A spindle releases its tool by air, with two pistons on one rod. Design the housing round them. Heights are above the collar it stands on.

- Overcome 2.29 kN of springs at 5 bar, with a quarter in hand. Hold 6 bar.
- Pistons: 62.8 mm, 10 thick, with a 3.3 mm seal groove at mid-height. At rest their undersides are at 6 and 34.5 mm; both move down 6.
- Rod: 14 mm, hollow, feeding the space above the lower piston. Its seal is a 14 x 2 O-ring.
- Collar: 102 mm across. Cover: flat, at 50.5 mm, with a 62.94 mm spigot.
- M5 tie screws: radius 38, at 30, 120, 210 and 300°.
- Water (90, 270°) and air (240°) pass at radius 38.5 through 4 mm holes, with a 5 x 1.5 O-ring at each end, seated in this housing.
- Wire splices and a plug need ways 15 mm across at radius 42, at 0 and 180°.
- Carry earth from the collar.
- Diameter: 125 mm at most.
- Yearly number: 1,500.

Two stages are needed, so the housing has two 63 mm bores with a wall between them. At 5 bar they give 0.5 × (3,117 + 2,963) = 3,040 N, against the 2,863 N asked for.

It is turned from aluminium 6061-T6, drilled and hard anodised, with honed bores for the seals to run on. The end faces stay bare for the earth. The collar is anodised, which insulates, so its top must be masked and left bare too; without that this housing, with mains splices inside, has no sure earth.

The pistons stand 18.5 mm apart, and the stroke takes 6 of that. A 9.5 mm wall fits in the rest, with 2 mm free below it at rest and 1 mm above it at full stroke. It guides the rod on both sides of the seal groove.

A 3 mm vent opens just above the wall. The upper piston's seal groove stops 0.85 mm short of it, so the seal never crosses its edge.

The outside is 110 mm. That leaves 3 mm between wire duct and bore, and 5.5 mm outside the duct.

The model, in OpenSCAD:

```openscad
/*
Cylinder. Two bores with a wall between; water and seal air run down its side wall, whose ducts house the power splices and the sensor plug.
Its end faces are bare; the lower one takes earth from the collar's bare top, and keeps the wires' rubber grommets in their seats there.
z = 0 is the rim of the skirt round the collar, 1.5 below the collar's top; take REGISTER off to get heights above the collar.
*/

$fn = 96;

FLARE_D = 102;
CYLINDER_D = 110;
CYLINDER_H = 52;
EDGE = 0.5;
SLIP = 0.02;
BORE_D = 63;
REGISTER = 1.5;
MIDDLE_WALL = [19.5, 29];
VENT_D = 3;
VENT_ANGLE = 60;
VENT_AT = 31;
ROD_D = 14;
ROD_PLAY = 0.1;
ROD_SEAL_D = 17.4;
ROD_SEAL_W = 2.7;
WATER_ANGLES = [270, 90];
AIR_ANGLE = 240;
CABLE_ANGLES = [0, 180];
LINE_D = 4;
HEAD_LINE_R = 38.5;
SEAT_D = 8;
SEAT_DEPTH = 1.15;
DUCT_R = 42;
DUCT_D = 15;
TIE_SCREW_D = 5.5;
eps = 0.01;

function polar(r, angles) = [for (a = angles) [r * cos(a), r * sin(a)]];

function circle_of(r, count, start) =
    polar(r, [for (i = [0 : count - 1]) start + 360 * i / count]);

TIE_SCREWS = circle_of(38, 4, 30);
LINE_ANGLES = concat(WATER_ANGLES, [AIR_ANGLE]);
HEAD_LINES = polar(HEAD_LINE_R, LINE_ANGLES);
DUCTS = polar(DUCT_R, CABLE_ANGLES);

low = MIDDLE_WALL[0];
high = MIDDLE_WALL[1];
lap = FLARE_D + 3 * SLIP;
guide = ROD_D + ROD_PLAY;

// The point at a distance from a towards b.
function toward(a, b, distance) = a + distance * (b - a) / norm(b - a);

// Revolves a half section of [diameter, z] corners about Z; a third number chamfers its corner.
module revolved(corners) {
    n = len(corners);
    p = [for (c = corners) [c[0] / 2, c[1]]];
    rotate_extrude($fn = 192)
        polygon([
            for (i = [0 : n - 1])
                for (side = len(corners[i]) == 3 ? [n - 1, 1] : [0])
                    side == 0 ? p[i] : toward(p[i], p[(i + side) % n], corners[i][2])
        ]);
}

module groove(inner, outer, z, width) {
    revolved([
        [inner, z - width / 2],
        [outer, z - width / 2],
        [outer, z + width / 2],
        [inner, z + width / 2]
    ]);
}

// Holes from the face at z; a negative depth goes down.
module holes(places, d, z, depth) {
    for (p = places)
        translate([p[0], p[1], depth > 0 ? z - eps : z + depth])
            cylinder(d = d, h = abs(depth) + eps);
}

// A through hole with both of its rims chamfered.
module duct() {
    r = DUCT_D / 2;
    rim = r + EDGE + eps;
    rotate_extrude()
        polygon([
            [0, REGISTER - eps],
            [rim, REGISTER - eps],
            [r, REGISTER + EDGE],
            [r, CYLINDER_H - EDGE],
            [rim, CYLINDER_H + eps],
            [0, CYLINDER_H + eps]
        ]);
}

difference() {
    revolved([
        [lap, 0, 0.3],
        [CYLINDER_D, 0, EDGE],
        [CYLINDER_D, CYLINDER_H, 0.3],
        [BORE_D, CYLINDER_H, 1],
        [BORE_D, high],
        [guide, high, EDGE],
        [guide, low, 1],
        [BORE_D, low],
        [BORE_D, REGISTER, 1],
        [lap, REGISTER]
    ]);
    groove(ROD_D, ROD_SEAL_D, (low + high) / 2, ROD_SEAL_W);
    holes(TIE_SCREWS, TIE_SCREW_D, 0, CYLINDER_H + eps);
    holes(HEAD_LINES, LINE_D, 0, CYLINDER_H + eps);
    for (p = DUCTS)
        translate(p) duct();
    holes(HEAD_LINES, SEAT_D, REGISTER, SEAT_DEPTH);
    holes(HEAD_LINES, SEAT_D, CYLINDER_H, -SEAT_DEPTH);
    translate([0, 0, VENT_AT])
        rotate([0, 90, VENT_ANGLE])
            cylinder(d = VENT_D, h = CYLINDER_D);
}
```
